An air cylinder of 24 mm outside diameter needs its rear end closed. The datum is the barrel's end face.

- The barrel has an M22 × 0.75 thread 8.5 mm deep, then a polished 20 mm bore from 11.3 mm in.
- The piston must come to rest 16 mm inside the barrel, against this part.
- Seal: a 17 × 1.5 mm O-ring.
- Air enters on the axis through a G1/8 port for a standard stud.
- A second G1/8 port in the side serves machines without room behind. It is closed by an 8 mm long R1/8 taper plug, which mustn't stand out of the 24 mm outline.
- Two M3 holes in the rear face, 18 mm apart, on a line square to the side port.
- The side port must face a set way, within 10°, when the cap is tight. The fork at the barrel's front is cut in time with the barrel's thread.
- Proof pressure 0.75 MPa; at most 25 mm behind the datum; low mass.
- Yearly need: 1,500.

The cap has to seal, stop the piston and carry two ports in little length. It is turned from 6061-T6 bar, with the side port and the M3 holes cut on the mill, and anodised. For the milling it is screwed home in a threaded bush, so the side port is cut in time with the thread. 10° of turn is only 0.75 × 10 / 360 = 0.021 mm of travel, and anodised threads and faces can seat sooner by more than that. The bush is therefore set to allow for the coat, from a first anodised cap and barrel.

The spigot reaches 16 mm in, and its end is the piston's stop. It is hollowed to 15.5 mm to save mass, which still leaves 1 mm under the O-ring groove. The 17.6 mm groove squeezes the ring by 20 %.

Behind the datum the cap is 22 mm long. The rear thread takes 7.4 mm of that, and the side thread, centred at 9.5 mm, ends just short of it. A 5 mm airway joins both ports to the hollow. The side port has a 10.2 mm counterbore that clears the plug's large end, so the plug sits within the outline. But its thread thus starts 3.7 mm down, and a taper R1/8 fitting must reach 3.7 + 4 + 1.4 = 9.1 mm in from the outline. On the plain round, one with 8 mm of thread would stop on the cap about 1 mm before it is tight, and a parallel stud would have no face to seal on. So a 16.5 mm flat is milled 2.4 mm deep around the port, and 9.1 - 2.4 = 6.7 mm of thread is enough. At its narrowest the flat is 14.4 mm across, which seats a parallel stud with a seal of up to 14 mm. The stud's first 1.3 mm finds no thread, so one of 5 mm holds by 3.7 mm, or four turns. A 14 mm hexagon, 16.2 mm over its corners, turns freely on the flat. The port stands at 9.5 mm to leave 1.25 mm of metal between flat and seam; at 7 mm the flat would cut into the seam. That costs 2.5 mm of length and about 2.5 g, and the cap is still 3 mm inside its limit. The M3 holes are tapped 6 mm deep. Proof thrust on the thread is only 314 × 0.75 = 236 N.

CAD program (FreeCAD, mm):

```python
"""Rear cap."""

import FreeCAD as App
import Part
from FreeCAD import Vector
from math import cos, radians, sin, tan

BODY_D = 24
SEAM_CHAMFER = 0.15
BORE_D = 20  # H8 before anodising, polished after it
DRILL_POINT = 118
THREAD_D = 22
CAP_L = 22
CAP_FILLET = 0.8
SPIGOT_L = 16  # its end is the piston's rear stop
SPIGOT_THREAD_L = 8
RELIEF_D, RELIEF_W = 20.8, 1.5
PILOT_D = BORE_D - 0.1  # h8
LEAD_IN = 0.5  # chamfer on what enters a bore
GROOVE_W = 2
CAP_GROOVE_D, CAP_GROOVE_X = 17.6, -13.4  # 20 % squeeze
HOLLOW_D, HOLLOW_DEPTH = 15.5, 14.5
AIRWAY_D = 5
PORT_D, PORT_PITCH, PORT_CORE = 9.728, 0.907, 8.8  # G1/8, ISO 228
PORT_THREAD, PORT_DEPTH = 7.4, 8.8  # takes any ISO 16030 stud
PORT_SINK_D = 10.5
SIDE_PORT_X = 9.5  # plugged G1/8 port underneath
SIDE_THREAD, SIDE_DEPTH = 11, 12.5
SIDE_FACE_D, SIDE_FACE_DEPTH = 16.5, 2.4  # flat that seats a stud's seal and clears a 14 mm hexagon
SIDE_SINK_D = PORT_SINK_D + 2 * SIDE_FACE_DEPTH  # as wide at the flat as the rear port's
SIDE_BORE_D = 10.2  # counterbore that clears the plug's large end
MOUNT_D, MOUNT_PITCH, MOUNT_SPAN = 3, 0.5, 18  # two M3 holes in the rear face
MOUNT_THREAD, MOUNT_DEPTH = 6, 7.5
PLUG_L = 8
PLUG_GAUGE, PLUG_WRENCHED = 4, 1.5 * PORT_PITCH  # ISO 7-1: how far it goes in by hand, and further by key
PLUG_SUNK = 1.1
SIDE_BORE_DEPTH = round(PLUG_SUNK + PLUG_L - PLUG_GAUGE - PLUG_WRENCHED, 1)


def point_length(d):
    """Length of a twist drill's point."""
    return d / 2 / tan(radians(DRILL_POINT / 2))


def drilled(at, along, d, depth, thread_d=0, thread_depth=0, sink_d=0):
    """What a drill, a tap and a 90 degree countersink take away."""
    mouth = thread_d or d
    if sink_d:
        wall = [(sink_d / 2, -1), (sink_d / 2, 0), (mouth / 2, (sink_d - mouth) / 2)]
    else:
        wall = [(mouth / 2, -1)]
    if thread_d:
        wall += [(thread_d / 2, thread_depth), (d / 2, thread_depth)]
    points = [(0, -1), *wall, (d / 2, depth), (0, depth + point_length(d)), (0, -1)]
    section = Part.Face(Part.makePolygon([Vector(r, 0, z) for r, z in points]))
    hole = section.revolve(Vector(0, 0, 0), Vector(0, 0, 1), 360)
    hole.Placement = App.Placement(Vector(*at), App.Rotation(Vector(0, 0, 1), Vector(*along)))
    return hole


outline = Part.makePolygon([Vector(x, y, 0) for x, y in (
    (CAP_L - CAP_FILLET, BODY_D / 2), (SEAM_CHAMFER, BODY_D / 2), (0, BODY_D / 2 - SEAM_CHAMFER),
    (0, RELIEF_D / 2), (-RELIEF_W, RELIEF_D / 2), (-RELIEF_W, THREAD_D / 2),
    (LEAD_IN - SPIGOT_THREAD_L, THREAD_D / 2), (-SPIGOT_THREAD_L, THREAD_D / 2 - LEAD_IN), (-SPIGOT_THREAD_L, PILOT_D / 2),
    (CAP_GROOVE_X + GROOVE_W / 2, PILOT_D / 2), (CAP_GROOVE_X + GROOVE_W / 2, CAP_GROOVE_D / 2),
    (CAP_GROOVE_X - GROOVE_W / 2, CAP_GROOVE_D / 2), (CAP_GROOVE_X - GROOVE_W / 2, PILOT_D / 2),
    (LEAD_IN - SPIGOT_L, PILOT_D / 2), (-SPIGOT_L, PILOT_D / 2 - LEAD_IN),
    (-SPIGOT_L, 0), (CAP_L, 0), (CAP_L, BODY_D / 2 - CAP_FILLET))])
corner = Part.Arc(
    Vector(CAP_L, BODY_D / 2 - CAP_FILLET, 0),
    Vector(CAP_L - CAP_FILLET * (1 - cos(radians(45))), BODY_D / 2 - CAP_FILLET * (1 - sin(radians(45))), 0),
    Vector(CAP_L - CAP_FILLET, BODY_D / 2, 0)).toShape()
section = Part.Face(Part.Wire(outline.Edges + [corner]))
cap = section.revolve(Vector(0, 0, 0), Vector(1, 0, 0), 360)

cap = cap.cut(Part.makeCylinder(AIRWAY_D / 2, 2 * CAP_L, Vector(-CAP_L, 0, 0), Vector(1, 0, 0)))
cap = cap.cut(drilled((-SPIGOT_L, 0, 0), (1, 0, 0), HOLLOW_D, HOLLOW_DEPTH))
cap = cap.cut(drilled((CAP_L, 0, 0), (-1, 0, 0), PORT_CORE, PORT_DEPTH, PORT_D, PORT_THREAD, PORT_SINK_D))
# flat around the side port, cut from well outside
cap = cap.cut(Part.makeCylinder(SIDE_FACE_D / 2, BODY_D / 2, Vector(SIDE_PORT_X, 0, SIDE_FACE_DEPTH - BODY_D)))
cap = cap.cut(drilled((SIDE_PORT_X, 0, -BODY_D / 2), (0, 0, 1), PORT_CORE, SIDE_DEPTH, PORT_D, SIDE_THREAD, SIDE_SINK_D))
cap = cap.cut(Part.makeCylinder(SIDE_BORE_D / 2, SIDE_BORE_DEPTH, Vector(SIDE_PORT_X, 0, -BODY_D / 2)))
for y in (-MOUNT_SPAN / 2, MOUNT_SPAN / 2):
    cap = cap.cut(drilled((CAP_L, y, 0), (-1, 0, 0), MOUNT_D - MOUNT_PITCH, MOUNT_DEPTH, MOUNT_D, MOUNT_THREAD))

result = cap.removeSplitter()
Part.show(result)
```
